At each end of a 60 mm wide belt axis a block must hold the toothed pulley in two 35 x 55 x 10 mm bearings, their outer faces 25.5 mm either side of the middle, against a working belt pull of 1,000 N. From the pulley's axis, the axis body's end face lies 42 mm away and the common underside 37.5 mm below; four 7.5 mm stud heads, 12 mm long and necked for a cone-point M4 screw 7 mm from that face, enter at ±22.5/+17 and ±19.5/-24.5 mm; a buffer's M4 stud sits at +9.5 mm; a trim strip in each flank of the body, 3.1 mm wide and 1.2 mm thick, runs 4.8 mm past that face at +17 mm; and the 25 mm belt, on a pulley with 53 mm flanges, runs out at 22 to 25.6 mm above and below. A motor housing with a 55 mm spigot and four M5 screws on a 46 mm square may go on either side, and the carriage's end, 27 mm up at its edges, may overrun the body by 10 mm. Make 900 a year, for dry rooms.

Both bearings have to be in line, so one 55 H7 bore goes right through the 60 mm width and is finished in a single pass. Circlips in 58 mm grooves keep the bearings in. The bore's open ends also centre the motor housing, so one block suits either side.

The belt's pull presses the block onto the body. The studs therefore mainly locate it, in reamed 7.5 mm seats, while M4 cone-point screws draw the joint shut. The upper two enter from the flanks and the lower two from below.

Two slots, 30 x 10 mm, let the belt through. The top drops to a shoulder near the body, so that the carriage's end can pass over, and rises again over the pulley. Under the circlip groove 8.5 mm of metal remain.

I mill it from 6061-T6. The curved nose is 46 mm from the axis and has bevelled corners.

The part in CadQuery (millimetres):

```python
"""Drive block."""

import math
import cadquery as cq

LEAD_IN = 0.5
WIDTH, EAVES_Z, LIP_Z = 60, 63.5, 65.8
HALF = WIDTH / 2
SLOT_HALF = 18.3
STRIP_T = 1.2
STRIP_Z = 54.5
STRIP_ROOT = 3.3
UPPER_STUD, LOWER_STUD = (22.5, STRIP_Z), (19.5, 13)  # x, and z from the underside, as in EAVES_Z, LIP_Z, STRIP_Z and BUFFER_Z; the part's origin is on the pulley's axis
STUD_PORTS = [(side * x, z) for x, z in (UPPER_STUD, LOWER_STUD) for side in (-1, 1)]
PULLEY_Z = 37.5
BEARING_D = 55
PULLEY_END = 25.5
CLIP_D = 58
CLIP_GROOVE = 2.15
SEAM, NOSE = 42, 46
NOSE_R, NOSE_CHAMFER = 230, 11
CROWN_R, CROWN_Y, CROWN_Z, BELLY_R = 275, 25, 39.5, 170
BLOCK_EDGE = 3
HUMP_FOOT, HUMP_ANGLE, HUMP_ROOT_R, SHOULDER = 29, 44, 6.5, 10
FLANGE_HOLES = 46
WINDOW_W, WINDOW_H, WINDOW_Z, WINDOW_DEPTH = 30, 10, 22, 38
CHANNEL_DEPTH = 13.5
LOCK_FROM_SEAM, LOCK_SEAT = 7, (6, 0.25)
BUFFER_Z = 47
BUFFER_STUD = 8
STUD_D = 7.5
STUD_L = 12
PITCH = {3: 0.5, 4: 0.7, 5: 0.8, 6: 1, 8: 1.25, 12: 1, 23: 1}
DRILL_POINT = 0.3
UP = (0, 0, 1)
FRONT = (0, -1, 0)
SIDES = (-1, 1)


def both_halves(half):
    return half + [(-x, y) for x, y in reversed(half) if x]


def square(pitch):
    return [(a * pitch / 2, b * pitch / 2) for a, b in ((-1, -1), (1, -1), (1, 1), (-1, 1))]


def holes(points, way, d, depth, kind="tapped", through=False, seat=None):
    """Holes from points along way. kind: reamed or tapped; seat: (diameter, depth) of a counterbore."""
    core, ahead = (d - PITCH[d], 3 * PITCH[d]) if kind == "tapped" else (d - 0.2, 1)
    mouth = [(seat[0] / 2, 0), (seat[0] / 2, seat[1]), (d / 2, seat[1])] if seat else [(d / 2, 0)]
    if through:
        end = [(0, depth)]
    else:
        pilot = depth + ahead
        end = [(core / 2, depth), (core / 2, pilot), (0, pilot + DRILL_POINT * core)]
    tool = (
        cq.Workplane("XZ")
        .polyline([(0, 0), *mouth, (d / 2, depth), *end])
        .close()
        .revolve(360, (0, 0, 0), (0, 1, 0))
        .val()
    )
    return cq.Compound.makeCompound([tool.moved(cq.Plane(p, normal=way).location) for p in points])


def crown(y):
    """Height of the crown at y."""
    return CROWN_Z - CROWN_R + math.sqrt(CROWN_R**2 - (y - CROWN_Y) ** 2)


def belly(y):
    """Height of the curved underside at y."""
    return BELLY_R - PULLEY_Z - math.sqrt(BELLY_R**2 - y**2)


SHOULDER_ROOF = [(side * x, z - PULLEY_Z) for side, x, z in ((-1, HALF, EAVES_Z), (-1, SLOT_HALF, LIP_Z), (1, SLOT_HALF, LIP_Z), (1, HALF, EAVES_Z))]

lock_y = SEAM - LOCK_FROM_SEAM
front = -NOSE - 1

# the block seen along its pulley, before the hump is cut
part = (
    cq.Workplane("YZ")
    .workplane(offset=-HALF)
    .moveTo(front, belly(front))
    .threePointArc((front / 2, belly(front / 2)), (0, -PULLEY_Z))
    .lineTo(SEAM, -PULLEY_Z)
    .lineTo(SEAM, crown(SEAM))
    .threePointArc((0, crown(0)), (front, crown(front)))
    .close()
    .extrude(WIDTH)
)

# curved nose with both chamfers
nose = (
    cq.Workplane("XY", origin=(0, NOSE_R - NOSE, 0))
    .polyline(both_halves([(HALF + 1, 0), (HALF + 1, NOSE_R - NOSE_CHAMFER - 1), (HALF - NOSE_CHAMFER, NOSE_R)]))
    .close()
    .revolve(360, (0, 0, 0), (1, 0, 0))
)
part = (
    part.intersect(nose)
    .faces()
    .filter(lambda f: abs(f.normalAt().z) > 0.9)
    .edges()
    .filter(lambda e: not (abs(e.Center().x) < 1 and e.Center().y > -1))
    .fillet(BLOCK_EDGE)
)

# what is taken from the crown to leave the shoulder and the slope behind it
lip = LIP_Z - PULLEY_Z
rise = 2 * (CROWN_Z - lip)
hump_cut = (
    cq.Workplane("YZ")
    .workplane(offset=-HALF)
    .polyline([
        (HUMP_FOOT, lip),
        (2 * SEAM, lip),
        (2 * SEAM, lip + rise),
        (HUMP_FOOT - rise / math.tan(math.radians(HUMP_ANGLE)), lip + rise),
    ])
    .close()
    .extrude(WIDTH)
    .edges(cq.selectors.NearestToPointSelector((0, HUMP_FOOT, lip)))
    .fillet(HUMP_ROOT_R)
)
shoulder_cut = (
    cq.Workplane("XZ", origin=(0, SEAM, 0))
    .polyline(SHOULDER_ROOF + [(HALF, CROWN_Z), (-HALF, CROWN_Z)])
    .close()
    .extrude(SHOULDER)
)
part = part.cut(hump_cut).cut(shoulder_cut)

# bearing bore 55 H7 with its lead-ins and circlip grooves
r, groove = BEARING_D / 2, PULLEY_END + CLIP_GROOVE
bore = both_halves([(HALF, 0), (HALF, r + LEAD_IN), (HALF - LEAD_IN, r), (groove, r), (groove, CLIP_D / 2), (PULLEY_END, CLIP_D / 2), (PULLEY_END, r)])
part = part.cut(cq.Workplane("XY").polyline(bore).close().revolve(360, (0, 0, 0), (1, 0, 0)))

# belt windows and the open channel in the shoulder
windows = (
    cq.Workplane("XZ", origin=(0, SEAM, 0))
    .pushPoints([(0, WINDOW_Z), (0, -WINDOW_Z)])
    .slot2D(WINDOW_W, WINDOW_H)
    .extrude(WINDOW_DEPTH)
)
channel = cq.Workplane("XY", origin=(0, SEAM - CHANNEL_DEPTH, WINDOW_Z)).box(
    WINDOW_W, CHANNEL_DEPTH, CROWN_Z - WINDOW_Z, centered=(True, False, False)
)
part = part.cut(windows).cut(channel)

# stud seats and buffer thread
part = part.cut(holes([(x, SEAM, z - PULLEY_Z) for x, z in STUD_PORTS], FRONT, STUD_D, STUD_L + 0.5, "reamed"))
part = part.cut(holes([(0, SEAM, BUFFER_Z - PULLEY_Z)], FRONT, 4, BUFFER_STUD + 1.5))

# flange threads, upper lock threads and strip slots
for side in SIDES:
    inward, z = (-side, 0, 0), STRIP_Z - PULLEY_Z
    strip = cq.Workplane("XY", origin=(side * (HALF - STRIP_T / 2), (lock_y + SEAM) / 2, z)).box(
        STRIP_T, LOCK_FROM_SEAM, STRIP_ROOT
    )
    part = (
        part.cut(holes([(side * HALF, y, h) for y, h in square(FLANGE_HOLES)], inward, 5, 9.5))
        .cut(holes([(side * HALF, lock_y, z)], inward, 4, HALF - UPPER_STUD[0], through=True, seat=LOCK_SEAT))
        .cut(strip)
    )

# lower lock threads
part = part.cut(holes([(side * LOWER_STUD[0], lock_y, -PULLEY_Z) for side in SIDES], UP, 4, LOWER_STUD[1], through=True))

result = part
```
